- Carries one motor of a 25 g quadcopter and folds by hand about an upright axis.
- Datum: fold axis, z from the floor, arm along +x.
- Pivot: 3.2 mm post from a face at z 17.9; below, a face at z 11.4 with a 6.0 mm ring up to z 12.2. A 3 x 1 mm O-ring on the post gives friction.
- Catch: a sprung face 3.85 mm behind the axis, notched for a nose at radius 4.2, z 11.5 to 12.1.
- Stops: flats 2.42 mm either side of the arm's centre line, near the axis.
- Motor: 6 x 15 mm, axis x 13.8, front face z 21.7; two 0.5 mm leads from its lower end to the pivot.
- Cap on the motor: 6.16 x 0.6 mm, bevelled.
- Foot: 1.6 mm neck through a 0.8 mm floor, underside z 3.4.
- A guard clips on a 5 mm wide lug beyond the motor.
- 10 N sideways at the motor, 5 N up at the foot; falls from 1.5 m.
- 400,000 a year.

Hooks that spring and an end that hits the floor ask for a tough plastic: PA6, injection moulded.

- **Beam:** a channel open downward, 4.8 mm wide and 5.9 deep, including a 1 mm roof. It hides the leads and draws straight from the mould. 10 N loads it with 98 N mm at the stop, about 5 MPa.
- **Hub:** 6.3 mm high in a 6.5 mm gap, so it turns freely. It bears on the post above and on the ring below. A recess 4.8 mm across squeezes the O-ring by a fifth.
- **Pod:** about 0.5 mm wall. Four ribs, 5.84 mm across, crush onto the can over 10 mm, and a shoulder stops it at z 6.7. The 2.5 mm below is room for the leads, which leave by a duct on the inner side.
- **Top:** four windows leave four fingers, with hooks 5.5 mm across over the cap. Slides outside the fingers draw first, so the hooks spring off the core.

The model, in CadQuery:

```python
"""Arm."""

import math
import cadquery as cq

ARM_L = 13.8  # fold axis to rotor axis
DRAFT = 1
FINE_DRAFT = 0.55
LEAD_IN = 0.3
CRUSH = 0.08  # what a crush rib gives way
POST_R = 1.6
ARM_WALL = 1
BEAM_W, BEAM_Z, BEAM_TOP, BEAM_EDGE = 4.8, 11.5, 17.4, 0.3
DIMPLE_X, DIMPLE_D, DIMPLE_DEPTH = 7, 1.2, 0.1  # on the beam's top
CHANNEL_W, DOOR_W, DOOR_TOP = 2.4, 2.2, 15.2  # way of the leads through beam and hub
HUB_R, HUB_TOP = 3.7, 17.8
HUB_BORE_R, HUB_ROOF, RUNNING_PLAY = 3.05, 15.8, 0.1
GLAND_R, GLAND_Z = 2.4, 16.6  # squeezes the friction ring by a fifth: 9 mN m hold the arm at any angle
NOSE_R, NOSE_TIP, NOSE_H, NOSE_FLANK = 4.2, 0.2, 0.6, 50  # clicks into the catch's notch, and bends the catch aside to come out: 15 mN m with the ring
POD_R, POD_END_R = 3.6, 2.7
POD_Z, POD_TAPER_Z, POD_TOP = 3.4, 7.5, 22.7
POD_FLOOR_T, SEAT_R = 0.8, 2.6  # the floor carries the foot, and a shoulder the motor's rim
POD_RIB_R = 0.6  # four straight crush ribs grip the can all along the closed part of the pod
HOOK_R, HOOK_LAND = 2.75, 0.1  # the ribs run on, without grip, up four fingers and end in hooks over the cap's rim, as deep as the mould lets go
CAP_RIM = 0.22
WINDOW_W, WINDOW_Z, WINDOW_R = 2.7, 18.6, 0.7
DUCT_W, DUCT_REACH, DUCT_Z = 3, 5, 6.3
DUCT_WALL, DUCT_SLOT = 0.6, 0.9
GUARD_W, GUARD_R, GUARD_Z = 5, 4.4, 16.1  # lug for a propeller guard
GUARD_LEG_W, GUARD_LEG_R, GUARD_LEG_Z = 1, 4.1, 14.3
NECK_D = 1.6
MOTOR_D, MOTOR_L, MOTOR_Z = 6, 15, 21.7  # coreless 6 x 15; MOTOR_Z is its front face
MOTOR_END = MOTOR_Z - MOTOR_L
CAP_R = MOTOR_D / 2 + CRUSH
POD_FLOOR = POD_Z + POD_FLOOR_T


def lean(height, angle=DRAFT):
    """How far a drafted wall moves in over that height."""
    return height * math.tan(math.radians(angle))


def turned(*points):
    """A body turned about the z axis from its (radius, z) profile."""
    return cq.Workplane("XZ").polyline(points).close().revolve(360, (0, 0, 0), (0, 1, 0))


def drafted(x_min, x_max, width, z_from, z_to, angle):
    """A block with its nominal size at z_from, drafted in (or out, with a negative angle) towards z_to."""
    length, inset = x_max - x_min, 2 * lean(abs(z_to - z_from), angle)
    return (
        cq.Workplane("XY", origin=((x_min + x_max) / 2, 0, z_from))
        .rect(length, width)
        .workplane(offset=z_to - z_from)
        .rect(length - inset, width - inset)
        .loft(ruled=True)
    )


def nose(play=0, flank=NOSE_FLANK):
    """The wedge on the back of a hub that points along +x, seen from above; with play, the notch that takes it."""
    tip, root = NOSE_R + play, HUB_R - 0.3
    half = NOSE_TIP / 2 + play / 2
    wide = half + lean(tip - root, 90 - flank)
    return (
        cq.Workplane("XY", origin=(0, 0, BEAM_Z))
        .polyline([(-tip, half), (-tip, -half), (-root, -wide), (-root, wide)])
        .close()
    )


def pod_radius(z):
    """Below the beam's top the pod narrows with its draft."""
    return POD_R - lean(BEAM_TOP - z, FINE_DRAFT)


def pod_bore():
    """The room for the motor, open upward: over the floor a well for the leads, then the shoulder, and the bore with its ribs and hooks."""
    can, under = MOTOR_D / 2, MOTOR_Z + CAP_RIM + CAP_R - HOOK_R + 0.02
    rib_at = can - CRUSH + POD_RIB_R
    slack, hook = rib_at - can, rib_at - HOOK_R
    rib = turned(
        (0, MOTOR_END), (POD_RIB_R, MOTOR_END), (POD_RIB_R, WINDOW_Z - 1.5), (slack, WINDOW_Z - 0.5), (slack, under - hook + slack), (hook, under),
        (hook, under + HOOK_LAND), (slack - 0.1, POD_TOP), (0, POD_TOP),
    )
    bore = turned(
        (0, POD_Z), (NECK_D / 2 + 0.2, POD_Z), (NECK_D / 2, POD_Z + 0.2), (NECK_D / 2, POD_FLOOR), (POD_END_R - 0.6, POD_FLOOR), (SEAT_R, MOTOR_END), (can, MOTOR_END),
        (can + lean(POD_TOP - MOTOR_END, FINE_DRAFT), POD_TOP), (0, POD_TOP),
    )
    ribs = cq.Workplane("XY").polarArray(rib_at, 0, 360, 4).eachpoint(lambda loc: rib.val().moved(loc))
    return bore.cut(ribs)


def nose_flat():
    """A shallow flat up the hub's back, down which the mould reaches the top of the nose."""
    face_x, bottom = 0.12 - HUB_R, BEAM_Z + NOSE_H
    return drafted(face_x - 2, face_x, 1.6, bottom, bottom + HUB_TOP - BEAM_Z, -FINE_DRAFT)


def gland():
    """The seat of the friction ring, open upward."""
    return turned((0, GLAND_Z), (GLAND_R, GLAND_Z), (GLAND_R, HUB_TOP - LEAD_IN), (GLAND_R + 0.2, HUB_TOP), (0, HUB_TOP))


def arm_hollow():
    """The room inside an arm that is open downward: hub, channel, duct and the leads' door into the pod."""
    duct_x, duct_w = ARM_L - DUCT_REACH, DUCT_W - 2 * DUCT_WALL - 0.2
    roof = BEAM_TOP - ARM_WALL
    hollow = (
        turned(
            (0, GLAND_Z), (POST_R + RUNNING_PLAY, GLAND_Z), (POST_R + RUNNING_PLAY, HUB_ROOF), (HUB_BORE_R, HUB_ROOF),
            (HUB_BORE_R + lean(HUB_ROOF - BEAM_Z, FINE_DRAFT), BEAM_Z), (0, BEAM_Z),
        )
        .edges("%CIRCLE")
        .edges(">>Z[1]")
        .edges(cq.selectors.RadiusNthSelector(-1))
        .fillet(0.3)
    )
    # channel in the beam
    hollow = hollow.union(drafted(HUB_R, duct_x - 0.1, CHANNEL_W, roof, BEAM_Z, -FINE_DRAFT))
    # its door into the hub
    hollow = hollow.union(drafted(POST_R, HUB_R + 1, DOOR_W, DOOR_TOP, BEAM_Z, -FINE_DRAFT))
    for start, width in ((duct_x + DUCT_WALL, duct_w), (duct_x - 1, DUCT_SLOT)):  # duct and its slot
        hollow = hollow.union(drafted(start, ARM_L - POD_R, width, roof, POD_Z, -FINE_DRAFT))
    return hollow.union(
        drafted(duct_x + 1, ARM_L - POD_END_R + 0.9, duct_w - 0.1, MOTOR_END - 0.2, POD_Z, -FINE_DRAFT)
    )


def pod_body():
    return (
        cq.Workplane("XZ")
        .moveTo(POD_END_R, POD_Z)
        .lineTo(0, POD_Z)
        .lineTo(0, POD_TOP)
        .lineTo(POD_R, POD_TOP)
        .lineTo(POD_R, BEAM_TOP)
        .lineTo(pod_radius(POD_TAPER_Z), POD_TAPER_Z)
        .tangentArcPoint((POD_END_R, POD_Z), relative=False)
        .close()
        .revolve(360, (0, 0, 0), (0, 1, 0))
        .edges("%CIRCLE")
        .edges("<Z or >Z")
        .fillet(0.3)
    )


def pod():
    window = (
        cq.Workplane("YZ")
        .polyline([
            (-WINDOW_W / 2 + 0.1, WINDOW_Z), (WINDOW_W / 2 - 0.1, WINDOW_Z),
            (WINDOW_W / 2 + 0.1, POD_TOP + 1), (-WINDOW_W / 2 - 0.1, POD_TOP + 1),
        ])
        .close()
        .extrude(POD_R + 1)
        .edges("|X")
        .edges("<Z")
        .fillet(WINDOW_R)
    )
    guard_lug = (
        turned(
            (0, BEAM_TOP), (GUARD_R, BEAM_TOP), (GUARD_R - lean(BEAM_TOP - GUARD_Z), GUARD_Z), (GUARD_LEG_R, GUARD_Z),
            (GUARD_LEG_R - lean(GUARD_Z - GUARD_LEG_Z), GUARD_LEG_Z), (0, GUARD_LEG_Z),
        )
        .cut(drafted(-1.5 * GUARD_R, 1.5 * GUARD_R, GUARD_W - 2 * GUARD_LEG_W, GUARD_Z, GUARD_LEG_Z, -DRAFT))
        .intersect(drafted(0, 2 * GUARD_R, GUARD_W, BEAM_TOP, GUARD_LEG_Z, DRAFT))
    )
    part = pod_body()
    for angle in (45, 135, 225, 315):
        part = part.cut(window.rotate((0, 0, 0), (0, 0, 1), angle))
    return part.union(guard_lug)


def make_arm():
    """About its fold axis, pointing along +x."""
    beam = (
        drafted(0, ARM_L, BEAM_W, BEAM_TOP, BEAM_Z, FINE_DRAFT)
        .edges("|X")
        .edges(">Z")
        .fillet(BEAM_EDGE)
        .faces(">Z")
        .workplane(origin=(DIMPLE_X, 0, BEAM_TOP))
        .hole(DIMPLE_D, DIMPLE_DEPTH)
    )
    hub = turned(
        (0, BEAM_Z), (HUB_R - lean(BEAM_TOP - BEAM_Z, FINE_DRAFT), BEAM_Z), (HUB_R, BEAM_TOP), (HUB_R - 0.2, HUB_TOP), (0, HUB_TOP)
    )
    duct = drafted(ARM_L - DUCT_REACH, ARM_L - SEAT_R, DUCT_W + 0.1, BEAM_Z, DUCT_Z, FINE_DRAFT)
    return (
        hub.cut(nose_flat())
        .union(nose().extrude(NOSE_H))
        .union(beam)
        .union(duct)
        .union(pod().translate((ARM_L, 0, 0)))
        .cut(pod_bore().translate((ARM_L, 0, 0)))
        .cut(arm_hollow())
        .cut(gland())
    )


result = make_arm()
```
